We need the deck of a welded floor plinth for a 250 kg robot arm. Take the robot's upright axis as datum, x forward.

The robot's foot is 343 mm square and is held by four M16 screws at x and y = ±145, which reach 17 mm below the foot. From below, 6 mm steel walls are welded on. They form a box with outer faces at x = -475 and 625 and y = ±470, with two ribs across it whose outer faces are at x = ±190. Four M16 floor studs come up through the box at x = -400 and 550, y = ±355, and their nuts must be reached from above.

The shoulder drive tips the foot with up to 3 kN m, either way. The plinth may cover 1.25 by 1.1 m of a paint shop floor. We build 1,500 a year, one deck each.

The deck has to hold the robot's screws without nuts, because the box below is closed. That sets the thickness. The screws reach 17 mm down, so a 20 mm plate gives them about one diameter of thread and still covers their ends. At 3 kN m each screw of a pair pulls 3,000 / 0.29 / 2 = 5.2 kN, which M16 threads in S235 hold easily.

S235 welds well to the walls. At 20 mm the outline is flame-cut; the holes are drilled afterwards, since their position matters and the edge's doesn't.

The plate measures 1,120 by 960 mm. It stands 10 mm over the walls all round, which leaves a ledge for the outer weld. The stud holes are 18 mm, for 1 mm of play round studs set on site. Paint follows welding, so that the seams are covered too. There is one more thread, M10, beside the foot.

CAD program (build123d, mm):

```python
"""Plinth top."""

import math
from typing import NamedTuple
from build123d import *

class Land(NamedTuple):
    """A milled flat: all that stands over the level is taken off between the limits u and v."""
    name: str
    side: str
    level: float
    u: tuple
    v: tuple
    corner: float = 25
    over: float = 7


class Seat(NamedTuple):
    """A round pocket or bore. With fit it is H7 and has a lead-in; cored is its size as cast."""
    name: str
    side: str
    level: float
    d: float
    depth: float
    at: list = [(0, 0)]
    cored: float = 0
    fit: bool = False


class Pocket(NamedTuple):
    """A milled recess inside an outline, from a level down."""
    name: str
    side: str
    level: float
    corners: list
    depth: float


class Holes(NamedTuple):
    """Drilled holes, tapped as deep as thread, or reamed, or under a counterbore of diameter head that starts at over."""
    name: str
    side: str
    level: float
    at: list
    d: float
    depth: float
    thread: float = 0
    head: float = 0
    over: float = 0
    ream: bool = False
    fine: float = 0

    @property
    def pitch(self):
        return self.fine or PITCH[self.d]

    @property
    def drill(self):
        return round(self.d - self.pitch + 0.01, 1) if self.thread else self.d


class Panel(NamedTuple):
    """A flat of a sheet piece. Holes and taps are (u, v, d); a flange is (from, to, angle, Panel), with this flat on its right."""
    corners: list
    holes: list = []
    taps: list = []
    windows: list = []
    flanges: list = []
    relief: bool = False
    nuts: list = []  # M5 self-clinching


def grid(us, vs):
    return [(u, v) for u in us for v in vs]


def oblong(u0, u1, v0, v1, r=0):
    return [(u0, v0, r), (u1, v0, r), (u1, v1, r), (u0, v1, r)]


def sized(points, d):
    return [(*p, d) for p in points]


LEAD_IN = 0.5
PITCH = {3: 0.5, 4: 0.7, 5: 0.8, 6: 1, 8: 1.25, 10: 1.5, 12: 1.75, 16: 2}
CLINCH = (6.4, 0.9, 8.7, 2)  # M5 self-clinching nut: shank, its length, body, its height
PLINTH_X = (-485, 635)
PLINTH_Y = (-480, 480)
PLINTH_TOP = 20
FOOT_BOLTS = grid((-145, 145), (-145, 145))
ANCHOR_INSET, ANCHOR_D = (85, 125), 18
ANCHORS = grid((PLINTH_X[0] + ANCHOR_INSET[0], PLINTH_X[1] - ANCHOR_INSET[0]), (PLINTH_Y[0] + ANCHOR_INSET[1], PLINTH_Y[1] - ANCHOR_INSET[1]))
ANCHOR_HOLES = Holes("floor studs", "+Z", PLINTH_TOP, ANCHORS, ANCHOR_D, PLINTH_TOP + 8)
PLINTH_TOP_FLAT = Panel(oblong(*PLINTH_X, *PLINTH_Y, 4), taps=sized(FOOT_BOLTS, 16) + [(210, 190, 10)])


def spot(side, level, at=(0, 0)):
    """A place on a face that looks toward side; its z points out of the piece."""
    k = "XYZ".index(side[1])
    normal = [(1 if side[0] == "+" else -1) * (i == k) for i in range(3)]
    return Plane((*at[:k], level, *at[k:]), (0, 1, 0) if k == 0 else (1, 0, 0), tuple(normal)).location


def spots(cut):
    return [spot(cut.side, cut.level, at) for at in cut.at]


def shape(corners, inset=0):
    """A sketch through corners (u, v) or (u, v, radius); one corner alone is a circle."""
    if len(corners) == 1:
        return Face(Wire.make_circle(corners[0][2] - inset, Plane((*corners[0][:2], 0))))
    points = [c[:2] for c in corners]
    clockwise = sum(a[0] * b[1] - a[1] * b[0] for a, b in zip(points, points[1:] + points[:1])) < 0
    face = Face(Wire.make_polygon(points[::-1] if clockwise else points))
    for r in sorted({c[2] for c in corners if len(c) == 3 and c[2]}):
        face = face.fillet_2d(r, [p for p in face.vertices() if any(c[2:] == (r,) and math.dist(c[:2], (p.X, p.Y)) < 0.001 for c in corners)])
    return Face(face.outer_wire().offset_2d(-inset, Kind.INTERSECTION)) if inset else face


def prism(corners, axis, low, high, mode=Mode.ADD):
    """Extrudes an outline, given in the other two coordinates, from low to high along an axis."""
    plane = {"X": Plane.YZ.offset(low), "Y": Plane.XZ.offset(-high), "Z": Plane.XY.offset(low)}[axis]
    extrude(plane * shape(corners), high - low, dir=plane.z_dir, mode=mode)


def spun(points):
    """A solid of revolution about z through (radius, z)."""
    return Solid.revolve(Plane.XZ * shape([p for k, p in enumerate(points) if p != points[k - 1]]), 360, Axis.Z)


def cutter(cut):
    """What one seat or hole takes away."""
    r = cut.d / 2
    if isinstance(cut, Seat):
        lead = LEAD_IN * cut.fit
        return spun([(0, 0), (r + lead, 0), (r, -lead), (r, -cut.depth), (0, -cut.depth)])
    head = [(0, cut.over), (cut.head / 2, cut.over), (cut.head / 2, 0)] if cut.head else [(0, 0)]
    thread = [(r, -cut.thread), (cut.drill / 2, -cut.thread)] if cut.thread else []
    return spun([*head, (r, 0), *thread, (cut.drill / 2, -cut.depth), (0, -cut.depth - 0.3 * cut.drill)])


def machine(cuts):
    """Takes lands, seats and holes out of the part that is being built."""
    for cut in (c for c in cuts if isinstance(c, Land)):
        beyond = cut.level + (cut.over + 1) * (1 if cut.side[0] == "+" else -1)
        prism(oblong(*cut.u, *cut.v, cut.corner), cut.side[1], *sorted((cut.level, beyond)), Mode.SUBTRACT)
    for cut in (c for c in cuts if isinstance(c, Pocket)):
        out = 1 if cut.side[0] == "+" else -1
        prism(cut.corners, cut.side[1], *sorted((cut.level + out, cut.level - out * cut.depth)), Mode.SUBTRACT)
    for kind in (Seat, Holes):
        tools = [place * cutter(cut) for cut in cuts if isinstance(cut, kind) for place in spots(cut)]
        if tools:
            add(tools, mode=Mode.SUBTRACT)


def edge_place(flange):
    (u0, v0), (u1, v1) = flange[:2]
    return Pos(u0, v0) * Rot(0, 0, math.degrees(math.atan2(v1 - v0, u1 - u0)))


def leg_place(flange, t):
    """Where a flange's flat lies, after a bend with an inside radius of one thickness."""
    pivot = 2 * t if flange[2] > 0 else -t
    return edge_place(flange) * Pos(0, 0, pivot) * Rot(flange[2], 0, 0) * Pos(0, 0, -pivot)


def flat(panel, t):
    """The sketch of one flat, with its holes, windows and bend reliefs."""
    openings = [shape(corners) for corners in panel.windows + [[(u, v, d / 2)] for u, v, d in panel.holes + panel.taps + sized(panel.nuts, CLINCH[0])]]
    for flange in panel.flanges * panel.relief:
        w = math.dist(*flange[:2])
        openings.append(edge_place(flange) * shape([(-t, -t), (0, -t), (0, 0), (w, 0), (w, -t), (w + t, -t), (w + t, 12), (-t, 12)]))
    return shape(panel.corners) - openings if openings else shape(panel.corners)


def fold(panel, t, place=Location()):
    """Adds a flat, its bends and its flanges to the part that is being built."""
    extrude(place * flat(panel, t), t, dir=Plane(place).z_dir)
    for flange in panel.flanges:
        edge, up = Plane(place * edge_place(flange)), flange[2] > 0
        section = edge.location * (Plane.XZ * shape(oblong(0, math.dist(*flange[:2]), 0, t)))
        revolve(section, Axis(edge.from_local_coords((0, 0, 2 * t if up else -t)), edge.x_dir if up else -edge.x_dir), abs(flange[2]))
        fold(flange[3], t, place * leg_place(flange, t))


def sheet_piece(panel, t, *cuts):
    with BuildPart() as piece:
        fold(panel, t)
        machine(cuts)
    return piece.part


result = sheet_piece(PLINTH_TOP_FLAT, PLINTH_TOP, ANCHOR_HOLES)
```
